At each corner of a cart's two rectangular frames, one piece joins two rails and takes the screws of an upright post. The rails are 35 x 35 x 3 mm square steel tube and meet it at right angles, flush on all sides. The post is a 3 mm folded angle with a 3 mm inside bend radius, which wraps the two outer faces. One M8 x 12 screw comes through each leg, 21 mm from the piece's outer vertical edge (24 mm from the post's) and 17.5 mm above the piece's underside. A corner passes up to 1.5 kN between frame and post. The cart is used in a dusty workshop; 1,600 pieces are needed a year.

Two jobs meet here: a joint for two tubes, and enough thread for two M8 screws. Threads cut in the 3 mm tube wall would have little more than two turns, so I use a solid piece. It is a 35 mm length sawn from 35 mm square S235 bar, which lies flush with the rails and welds to them. The upright edges have a 3 mm radius, to sit in the post's bend.

The screws reach 9 mm past the post, and the tapped holes go 13 mm deep to leave room for the tap's run-out. The holes lie square to each other at the same height, and over 5 mm of steel remains between them. They are tapped after welding, so that heat and distortion do not spoil thread or position.

CAD program (build123d, mm):

```python
"""Corner block. Joins two rails and takes a post's screws. The origin is where the post's two outer faces would meet, 3 mm outside the block's own, level with its underside."""

from build123d import *

RUN_OUT = {3: 2, 4: 2.5, 6: 3.5, 8: 4}  # a blind tapped hole goes on past its screw
RAIL = 35
POST_T = 3
POST_BEND = 3
POST_SCREW = 24


def rod(d, z0, z1, mode=Mode.ADD):
    with Locations((0, 0, (z0 + z1) / 2)):
        Cylinder(d / 2, abs(z1 - z0), mode=mode)


def bore(d, z0, z1):
    rod(d, z0, z1, Mode.SUBTRACT)


TO_FRONT = Rot(90, 0, 0)
BLOCK_HOLES = [Pos(POST_SCREW, POST_T, RAIL / 2) * TO_FRONT, Pos(POST_T, POST_SCREW, RAIL / 2) * Rot(0, -90, 0)]
BLOCK_THREAD_L = 9 + RUN_OUT[8]

with BuildPart() as part:
    with BuildSketch():
        with Locations((POST_T + RAIL / 2, POST_T + RAIL / 2)):
            RectangleRounded(RAIL, RAIL, POST_BEND)
    extrude(amount=RAIL)
    with Locations(*BLOCK_HOLES):
        bore(8, 0, -BLOCK_THREAD_L)

result = part.part
```
